- Two jobs under a centrifuge rotor at 13,000 rpm: clamp the floor of a thin windshield to the rotor, and carry magnets past a speed sensor, six pulses a turn.
- Datum: spindle axis and the rotor's flat underside; depths downward, mm.
- The flat is 62 across. A hub, 36 in diameter, stands 5 below it.
- The windshield's floor, 0.8 thick with a 36.2 hole, lies against the flat. It has six 3.4 holes in line with the rotor's threads.
- The rotor has six M3 threads, 8 deep, on radius 25, every 60°.
- The sensor reads at radius 25; its face is at depth 15, under a plastic cover.
- That cover has a lip between radii 18.5 and 21, which rises to depth 10. Nothing may touch it.
- Magnets: 6 x 3 discs.
- It is balanced with the rotor. Splashes of sample are possible.
- 150 a year.

Speed sets the rules: nothing may shift or work loose. A 6 x 3 magnet weighs about 0.64 g and pulls 0.00064 x 0.025 x 1,361² = 30 N outward. So each sits in a blind seat, 6.1 across and 3.2 deep, with 2.9 mm of metal outside it. The glue only keeps it from dropping out. All six go in with the same pole down, the one that the sensor answers to. One turned over can lose its pulse, so the speed reads low; with all six turned over it can read zero.

The ring is turned from 7075-T6 bar and anodised. Its 36.05 bore centres it on the hub, and its 62 mm outside covers the rotor's whole flat, so the thin floor is clamped over the whole of that flat.

It is 7.8 high, which brings the magnets to 6.6 mm from the sensor and leaves 1.4 mm over the cover's lip.

Six screws share the magnets' circle, halfway between them, which keeps the ring symmetrical for balance. Their heads lie in seats of the same size as the magnets', so one tool cuts all twelve and nothing stands out below. They are M3 x 12 socket head screws, which reach 6.6 mm into the rotor's threads; medium threadlocker keeps them from working loose.

CAD program (build123d, mm):

```python
"""Magnet ring. It clamps the windshield's floor to the rotor.

The origin is on the spindle axis in the ring's lower face, 8.6 below the rotor's flat; z points up.
"""

from math import cos, radians, sin
from build123d import *

WIDTH = 410
CLEAR = {2: 2.4, 3: 3.4, 4: 4.5, 5: 5.5, 6: 6.6}
HUB_D = 36
MAGNET_RING_D, MAGNET_RING_H, MAGNET_R, MAGNETS, MAGNET_D, MAGNET_H = 62, 7.8, 25, 6, 6, 3
MAGNET_SEAT = (MAGNET_D + 0.1, MAGNET_H + 0.2)
DOWN = (Align.CENTER, Align.CENTER, Align.MAX)


def polar(r, angle):
    return (r * cos(radians(angle)), r * sin(radians(angle)))


def outline(corners, plane=Plane.XY):
    """A sketch through corners (u, v); a third number rounds that corner, or chamfers it if negative."""
    turning = sum(a[0] * b[1] - a[1] * b[0] for a, b in zip(corners, corners[1:] + corners[:1]))
    with BuildSketch(plane) as sketch:
        Polygon(*[c[:2] for c in (corners if turning > 0 else corners[::-1])], align=None)
        for u, v, size in (c for c in corners if len(c) > 2):
            corner = sketch.vertices().sort_by_distance((u, v, 0))[0]
            fillet(corner, size) if size > 0 else chamfer(corner, -size)
    return sketch.sketch


def holes(points, d, plane=Plane.XY, depth=None):
    """Holes in the piece being built: through, or drilled to depth below the plane."""
    with Locations(plane), Locations(*points):
        if depth is None:
            Cylinder(d / 2, 2 * WIDTH, mode=Mode.SUBTRACT)
        else:
            Cylinder(d / 2, depth, align=DOWN, mode=Mode.SUBTRACT)


def facing(origin, z, x=None):
    return Plane(origin, x_dir=x, z_dir=z)


def under(z):
    """A face that looks down; its x is the piece's x, and its y the piece's -y."""
    return facing((0, 0, z), (0, 0, -1), (1, 0, 0))


MAGNET_SEATS = [polar(MAGNET_R, 360 / MAGNETS * k) for k in range(MAGNETS)]
RING_SCREWS = [polar(MAGNET_R, 360 / MAGNETS * (k + 0.5)) for k in range(MAGNETS)]
MAGNET_RING = [(HUB_D / 2 + 0.025, 0, -0.5), (MAGNET_RING_D / 2, 0, -0.5), (MAGNET_RING_D / 2, MAGNET_RING_H, -0.5), (HUB_D / 2 + 0.025, MAGNET_RING_H, -0.5)]

with BuildPart() as ring:
    revolve(outline(MAGNET_RING, Plane.XZ))
    holes(MAGNET_SEATS + RING_SCREWS, MAGNET_SEAT[0], under(0), MAGNET_SEAT[1])
    holes(RING_SCREWS, CLEAR[3])

result = ring.part
```
